The link between a robot's shoulder and elbow, axes 685 apart; 400 a year, IP54. Levels start at both reducers' output faces, positive outward.

- Shoulder output: 136 mm spigot, twelve M10 on 108. Elbow output: 112 mm, twelve M8 on 86.
- Both outputs are open to their reducers' grease in the middle, inside a 60 mm O-ring in the face; spent grease leaves through the hubs.
- Fixed reducer cases, 158 and 132 across, end at −8; neighbouring castings at −19.
- Outer ends: 162 mm caps at +79, six M5 on 148.
- Peak torque: 2,500 N·m at the shoulder, 1,000 at the elbow.
- 40 mm buffers hit the flanks with up to 13 kN, 191 from the shoulder in front (level +17) and 240 behind (+33).
- A stop block, 50 across, sits at −10, 563 up and 7 rearward, on two M10 26 apart.

Cables run inside; their plugs, midway, need a hand's access. A 10 kg load, 1.63 m from the shoulder and 0.94 m from the elbow, may bend the link 0.15 mm at the tool.

A closed box is stiff and hides the cables. It is sand cast in ductile iron round a core. At the waist it measures about 129 × 79 mm with 8 mm walls, so I ≈ 6.6×10⁶ mm⁴. The load then moves the tool 100 × (1.63³ − 0.94³)/(3EI) ≈ 0.10 mm; aluminium would give 0.25. Peak torque causes only about 25 MPa.

The hubs widen to 220 and 176 mm round the reducers. Each has an 18 mm floor that the output screws clamp, and a 132 mm mouth through which they are reached. Recesses 6 mm wider than the fixed cases clear them.

A 68 × 204 mm hand hole with a thickened frame opens the outer face at the plugs. The flanks are thickened where the buffers hit. The stop block stands in a milled slot, whose sides take the sideways force; the screws keep the block from tipping.

The model, in FreeCAD:

```python
"""Upper arm, upright: z runs up from the shoulder axis, x rearward and y outward.

Both reducers' output faces, the brief's level 0, lie at y = 99. J2 is the shoulder, J3 the elbow.
"""

import math
import FreeCAD as App
import Part
from FreeCAD import Vector


def polar(r, angle, about=(0, 0)):
    return about[0] + r * math.cos(math.radians(angle)), about[1] + r * math.sin(math.radians(angle))


def circle(d, count, start=0, about=(0, 0)):
    return tuple(polar(d / 2, start + 360 * k / count, about) for k in range(count))


def grid(du, dv, about=(0, 0)):
    return tuple((about[0] + a * du / 2, about[1] + b * dv / 2) for a, b in ((1, 1), (-1, 1), (-1, -1), (1, -1)))


def oblong(u0, u1, v0, v1, r):
    return ((u1 - r, v1 - r, r), (u0 + r, v1 - r, r), (u0 + r, v0 + r, r), (u1 - r, v0 + r, r))


def shifted(bolts, to):
    return (*bolts[:3], tuple((u + to[0], v + to[1]) for u, v in bolts[3]))


# Bolts are given as size, length, grip and points
UPPER_ARM = 685
DRAFT = 1.5
PITCH = {3: 0.5, 4: 0.7, 5: 0.8, 6: 1, 8: 1.25, 10: 1.5, 12: 1.75, 16: 2, 20: 2.5}
CLEAR = {3: 3.4, 4: 4.5, 5: 5.5, 6: 6.6, 8: 9, 10: 11, 12: 13.5}
LEAD = 0.5
ZERO_KEY = 8  # each axis has a milled slot in both its links; it stands at zero when a key of this width enters the two
GREASE_PLUG = (10, 1, 8)  # DIN 906: size, pitch, length
PLATE_T = 3
CLIP_BOLT = (6, 12, 3)
EARTH_BOLT = (5, 10, 1)
ARM_EARTH = (-22, 326)
NOSE_Y, OUTPUT_Y, HUB_FLOOR_Y = 91, 99, 117
J2 = dict(case_d=158, output_d=136, output_bolts=(10, 35, HUB_FLOOR_Y - OUTPUT_Y, circle(108, 12, 15)))
J3 = dict(case_d=132, output_d=112, output_bolts=(8, 30, HUB_FLOOR_Y - OUTPUT_Y, circle(86, 12, 15)))
ARM_Y, ARM_MID, HUB_R = (85, 178), 132, (110, 88)
ARM_WALL = 8
ARM_ROWS = [(10, -103, 103, 90, 173, 7, ARM_MID), (70, -101, 96, 90, 173, 7, ARM_MID), (140, -89, 80, 90, 173, 7, ARM_MID), (220, -78, 68, 92, 173, 7, ARM_MID),
            (320, -71, 61, 94, 173, 7, ARM_MID), (450, -70, 59, 94, 173, 7, ARM_MID), (550, -72, 61, 92, 173, 7, ARM_MID), (620, -78, 69, 90, 173, 7, ARM_MID),
            (678, -82, 79, 90, 173, 7, ARM_MID)]
HUB_MOUTH, HUB_CAP_D, HUB_CAP_T = 132, 162, PLATE_T
HUB_CAP_BOLTS = (5, 12, HUB_CAP_T, circle(148, 6))
ARM_HOLES = ((-32, 213), (2, 213), (-40, 530), (-6, 530))  # hold it on the mill; plugged until the user fits a dress pack
ARM_BOSS_Y, HUB_OUTLET_Y = 87, 107  # the bosses round those holes; the grease outlets in the hubs
J3_STOP_AT, STOP_BLOCK, STOP_SEAT_Y = (7, UPPER_ARM - 122), (50, 30, 45), ARM_Y[0] + 4  # the block that the elbow's buffers meet stands in a slot
STOP_BOLTS = (10, 40, 25, circle(26, 2))
HAND_HOLE_AT, HAND_HOLE, HAND_FRAME = (-5, 371), oblong(-34, 34, -102, 102, 10), 14  # where the two harnesses are plugged together
ARM_COVER_BOLTS = (5, 12, PLATE_T, (*grid(82, 90), *grid(82, 180), *circle(82, 2), *circle(218, 2, 90)))
ARM_CLIPS, ARM_CLIP_Y, ARM_EARTH_Y = ((-22, 286), (-22, 456)), 120, 112


def sense(face):
    return 1 if face[0] == "+" else -1


def point(face, level, u=0, v=0):
    return Vector(*{"x": (level, u, v), "y": (u, level, v)}[face[1]])


def at(face, level, u=0, v=0):
    """A place whose y looks the way that the face does."""
    return App.Placement(point(face, level, u, v), App.Rotation(Vector(0, 1, 0), point(face, sense(face))))


def closed_wire(corners):
    """A wire round corners, each one point or the start, middle and end of an arc."""
    edges = []
    for corner, onward in zip(corners, corners[1:] + corners[:1]):
        if len(corner) == 3:
            edges.append(Part.Arc(*corner).toShape())
        edges.append(Part.LineSegment(corner[-1], onward[0]).toShape())
    return Part.Wire(edges)


def tangents(outline, grow=0):
    """Start, middle and end of each arc of an outline, whose arcs are of one radius."""
    rings = [(u, v, r + grow) for u, v, r in outline]
    ways = [math.degrees(math.atan2(b[1] - a[1], b[0] - a[0])) - 90 for a, b in zip(rings, rings[1:] + rings[:1])]
    arcs = []
    for (u, v, r), come, go in zip(rings, ways[-1:] + ways, ways):
        turn = (go - come) % 360
        arcs.append([polar(r, come + turn * t, (u, v)) for t in (0, 0.5, 1)])
    return arcs


def contour(level, outline, grow=0):
    return closed_wire([[Vector(u, level, v) for u, v in arc] for arc in tangents(outline, grow)])


def prism(outline, start, end, grow=0):
    return Part.Face(contour(start, outline, grow)).extrude(Vector(0, end - start, 0))


def drafted(outline, start, end, edge=0, grow=0, draft=DRAFT):
    """An outline drawn from start to end with draft, its far edge rounded."""
    inset = abs(end - start) * math.tan(math.radians(draft))
    solid = Part.makeLoft([contour(start, outline, grow), contour(end, outline, grow - inset)], True, True)
    if edge:
        solid = solid.makeFillet(edge, [e for e in solid.Edges if abs(e.CenterOfMass.y - end) < 0.001])
    return solid


def slab(outline, y0, y1, edge0=0, edge1=0, mid=0, grow=0):
    """An outline drawn both ways from the parting at y = mid."""
    return drafted(outline, mid, y0, edge0, grow).fuse(drafted(outline, mid, y1, edge1, grow))


def half_section(*corners):
    """The face of a round piece about y: corners (r, y), or (r, y, radius) where they are rounded."""
    points = [Vector(c[0], c[1], 0) for c in corners]
    rounded = []
    for c, before, p, after in zip(corners, points[-1:] + points, points, points[1:] + points[:1]):
        if len(c) == 2:
            rounded.append([p])
            continue
        radius = c[2]
        a, b = (before - p).normalize(), (after - p).normalize()
        half = a.getAngle(b) / 2
        run = radius / math.tan(half)
        middle = p + (a + b).normalize() * (radius / math.sin(half) - radius)
        rounded.append([p + a * run, middle, p + b * run])
    return Part.Face(closed_wire(rounded))


def turned(centre, *corners):
    solid = half_section(*corners).revolve(Vector(0, 0, 0), Vector(0, 1, 0), 360)
    return solid.translated(Vector(centre[0], 0, centre[1]))


def boss(centre, d, start, end, edge=0, draft=2):
    """A round boss that is d across at its end."""
    rim = (d / 2, end, edge) if edge else (d / 2, end)
    return turned(centre, (0, start), (d / 2 + abs(end - start) * math.tan(math.radians(draft)), start), rim, (0, end))


def drilled(face, points, top, *wall):
    """Tools for round holes, whose wall runs down from the top through (r, y)."""
    tool = turned((0, 0), (0, 0), *wall, (0, wall[-1][1]))
    return [tool.transformed(at(face, top, *p).toMatrix()) for p in points]


def bore(face, points, d, top, floor, lead=0):
    r, deep = d / 2, abs(top - floor)
    mouth = [(r + lead, 0), (r, -lead)] if lead else [(r, 0)]
    return drilled(face, points, top, *mouth, (r, -deep))


def threaded(face, points, size, top, depth, pitch):
    r, deep = size / 2, depth + math.ceil(2 * PITCH[size])
    core = r - pitch / 2
    return drilled(face, points, top, (r, 0), (r, -depth), (core, -depth), (core, -deep))


def tapped(face, top, bolts):
    """The threads that these bolts go into."""
    size, length, grip, points = bolts
    return threaded(face, points, size, top, length - grip + math.ceil(2 * PITCH[size]), PITCH[size])


def clearance(face, top, floor, bolts):
    return bore(face, bolts[3], CLEAR[bolts[0]], top, floor)


def zero_slot(start, end, top, floor):
    return [prism(((*start, ZERO_KEY / 2), (*end, ZERO_KEY / 2)), top, floor)]


def grease_port(face, centres, level, inside):
    """A way from the outside into a grease room, threaded for a plug; here each hub has one, to let grease out."""
    size, pitch, length = GREASE_PLUG
    return [*bore(face, centres, size + 6, level + 6 * sense(face), level),
            *bore(face, centres, size - pitch, level, inside),
            *threaded(face, centres, size, level, length + 2 * pitch, pitch)]


def flowing_section(z, x0, x1, y0, y1, n, mid, slope):
    """The outline across z: x0 to x1 wide at the parting mid, y0 to y1 high; n from 2, an ellipse, to 7, nearly square."""
    x, half, edges = (x0 + x1) / 2, (x1 - x0) / 2, []
    for high in (y1 - mid, y0 - mid):
        lean = slope * abs(high)
        turns = [k * math.pi / 400 for k in range(401)]
        rise = [abs(math.sin(t)) ** (2 / n) if 0 < k < 400 else 0 for k, t in enumerate(turns)]
        fine = [Vector(x + (half - lean * r) * math.copysign(abs(math.cos(t)) ** (2 / n), math.cos(t)), mid + high * r, z) for t, r in zip(turns, rise)]
        run = [0]
        for a, b in zip(fine, fine[1:]):
            run.append(run[-1] + (b - a).Length)
        poles, i = [fine[0]], 0
        for k in range(1, 16):
            s = run[-1] * k / 16
            while run[i + 1] <= s:
                i += 1
            poles.append(fine[i] + (fine[i + 1] - fine[i]) * ((s - run[i]) / (run[i + 1] - run[i])))
        poles.append(fine[-1])
        if high < 0:
            poles.reverse()
        curve = Part.BSplineCurve()
        curve.buildFromPolesMultsKnots(poles, [4] + [1] * 13 + [4], list(range(15)), False, 3)
        edges.append(curve.toShape())
    return Part.Wire(edges)


def flowing(rows, wall=0, count=12):
    """A smooth body through rows (z, x0, x1, y0, y1, n, mid), drafted from mid; with wall, the room inside it."""
    flat = [(r[0], r[1] + wall, r[2] - wall, r[3] + wall, r[4] - wall, r[5], r[6]) for r in rows]
    steps = [b[0] - a[0] for a, b in zip(flat, flat[1:])]
    rates = [[(v - u) / h for u, v in zip(a, b)] for a, b, h in zip(flat, flat[1:], steps)]
    slopes = [rates[0], *([2 * p * q / (p + q) if p * q > 0 else 0 for p, q in zip(a, b)] for a, b in zip(rates, rates[1:])), rates[-1]]
    wires = []
    for i in range(count):
        s, k = i * sum(steps) / (count - 1), 0
        while k < len(steps) - 1 and s > steps[k]:
            s, k = s - steps[k], k + 1
        t, h = s / steps[k], steps[k]
        r = [(1 + 2 * t) * (1 - t) ** 2 * a + t * (1 - t) ** 2 * h * p + t * t * (3 - 2 * t) * b + t * t * (t - 1) * h * q for a, b, p, q in zip(flat[k], flat[k + 1], slopes[k], slopes[k + 1])]
        wires.append(flowing_section(*r, math.tan(math.radians(DRAFT))))
    return Part.makeLoft(wires, True, False, False, 8)


ARM_WINDOW = [(x + HAND_HOLE_AT[0], z + HAND_HOLE_AT[1], r) for x, z, r in HAND_HOLE]


def round_stop(across, along, r):
    return oblong(J3_STOP_AT[0] - across / 2, J3_STOP_AT[0] + across / 2, J3_STOP_AT[1] - along / 2, J3_STOP_AT[1] + along / 2, r)


def upper_arm_body():
    near, far = ARM_Y
    body = flowing(ARM_ROWS, count=16)
    for z, r, seam in zip((0, UPPER_ARM), HUB_R, (-90, 90)):  # each hub's seam looks into the arm, clear of the grease outlet
        hub = turned((0, z), (0, near), (r - 1.5, near, 4), (r, ARM_MID), (r - 1.5, far - 3, min(r - 86, 12)), (HUB_CAP_D / 2 + 2, far - 2), (HUB_CAP_D / 2 + 1, far + 2), (0, far + 2))
        body = body.fuse(hub.rotated(Vector(0, 0, z), Vector(0, 1, 0), seam))
    body = body.fuse([boss(centre, 24, near + 14, ARM_BOSS_Y, 3) for centre in ARM_HOLES])
    body = body.fuse(drafted(oblong(-16, 46, 100, 152, 12), near + 12, near, 3))  # lug of the J2 zero slot
    body = body.fuse(slab(oblong(-92, -56, 166, 216, 8), near + 2, 156, 4, 4, ARM_MID))  # pad that meets the forward buffer
    body = body.fuse(drafted(round_stop(STOP_BLOCK[0] + 30, STOP_BLOCK[1] + 4, 6), near + 14, near, 2))
    body = body.fuse(drafted(ARM_WINDOW, far - 14, far + 2, grow=HAND_FRAME + 1))
    return body.removeSplitter()


def upper_arm_room():
    room = flowing(ARM_ROWS, ARM_WALL, 16)
    for z, r, unit in zip((0, UPPER_ARM), HUB_R, (J2, J3)):
        room = room.cut(boss((0, z), unit["case_d"] + 22, ARM_Y[0], HUB_FLOOR_Y + 3, 6))
        room = room.fuse(turned((0, z), (0, HUB_FLOOR_Y + 2), (r - 13, HUB_FLOOR_Y + 2, 5), (r - 13, ARM_Y[1] - 18, 4), (HUB_MOUTH / 2, ARM_Y[1] - 17), (HUB_MOUTH / 2, ARM_Y[1] + 3), (0, ARM_Y[1] + 3)))
    room = room.cut(drafted(round_stop(STOP_BLOCK[0] + 4, STOP_BLOCK[1], 12), ARM_Y[0], STOP_SEAT_Y + 27, 5))
    room = room.cut(prism(oblong(50, 90, 205, 275, 8), *ARM_Y))  # backs the flank that meets the rear buffer
    room = room.cut([boss(p, 16, ARM_Y[0], ARM_CLIP_Y + 2) for p in ARM_CLIPS] + [boss(ARM_EARTH, 16, ARM_Y[0], ARM_EARTH_Y + 2)])
    room = room.cut(prism(ARM_WINDOW, ARM_Y[1] - 18, ARM_Y[1], HAND_FRAME))
    room = room.fuse(prism(ARM_WINDOW, ARM_MID, ARM_Y[1] + 3))
    return room.removeSplitter()


def hub_cuts(unit, z, r):
    centre = (0, z)
    return dict(
        nose_recess=bore("-y", (centre,), unit["case_d"] + 6, ARM_Y[0] - 1, NOSE_Y + 2),
        seat=bore("-y", (centre,), unit["output_d"], NOSE_Y + 2, OUTPUT_Y, LEAD),
        holes=clearance("-y", OUTPUT_Y, HUB_FLOOR_Y + 3, shifted(unit["output_bolts"], centre)),
        grease_room=bore("-y", (centre,), 56, OUTPUT_Y, HUB_OUTLET_Y + 5),
        outlet=grease_port("+x", ((HUB_OUTLET_Y, z),), r - 3, 25),
        floor=bore("+y", (centre,), HUB_MOUTH - 4, HUB_FLOOR_Y + 3, HUB_FLOOR_Y),
        cap_face=bore("+y", (centre,), HUB_CAP_D + 8, ARM_Y[1] + 3, ARM_Y[1]),
        cap_threads=tapped("+y", ARM_Y[1], shifted(HUB_CAP_BOLTS, centre)))


HUB_CUTS = (hub_cuts(J2, 0, HUB_R[0]), hub_cuts(J3, UPPER_ARM, HUB_R[1]))
ARM_CUTS = dict(
    near_holes=bore("-y", ARM_HOLES, 7, ARM_Y[0], ARM_MID - 20),
    far_holes=bore("+y", ARM_HOLES, 7, ARM_Y[1], ARM_MID + 20),
    j2_zero_slot=zero_slot((0, HUB_R[0] + 4), (0, 158), ARM_Y[0] - 1, ARM_Y[0] + 4),
    j3_zero_slot=zero_slot((10 - HUB_R[1], UPPER_ARM), (-6 - HUB_R[1], UPPER_ARM), ARM_Y[0] - 1, ARM_Y[0] + 4),
    stop_slot=[prism(round_stop(STOP_BLOCK[0] + 0.05, STOP_BLOCK[1] + 20, 8), ARM_Y[0] - 2, STOP_SEAT_Y)],
    stop_threads=tapped("-y", STOP_SEAT_Y, shifted(STOP_BOLTS, J3_STOP_AT)),
    cover_face=[prism(ARM_WINDOW, ARM_Y[1] + 3, ARM_Y[1], HAND_FRAME + 4)],
    cover_threads=tapped("+y", ARM_Y[1], shifted(ARM_COVER_BOLTS, HAND_HOLE_AT)),
    clip_seats=bore("+y", ARM_CLIPS, 20, ARM_CLIP_Y + 3, ARM_CLIP_Y),
    clip_threads=tapped("+y", ARM_CLIP_Y, (*CLIP_BOLT, ARM_CLIPS)),
    earth_seat=bore("+y", (ARM_EARTH,), 20, ARM_EARTH_Y + 3, ARM_EARTH_Y),
    earth_thread=tapped("+y", ARM_EARTH_Y, (*EARTH_BOLT, (ARM_EARTH,))))

arm = upper_arm_body().cut(upper_arm_room()).removeSplitter()
result = arm.cut([tool for cuts in (*HUB_CUTS, ARM_CUTS) for tools in cuts.values() for tool in tools])
Part.show(result)
```
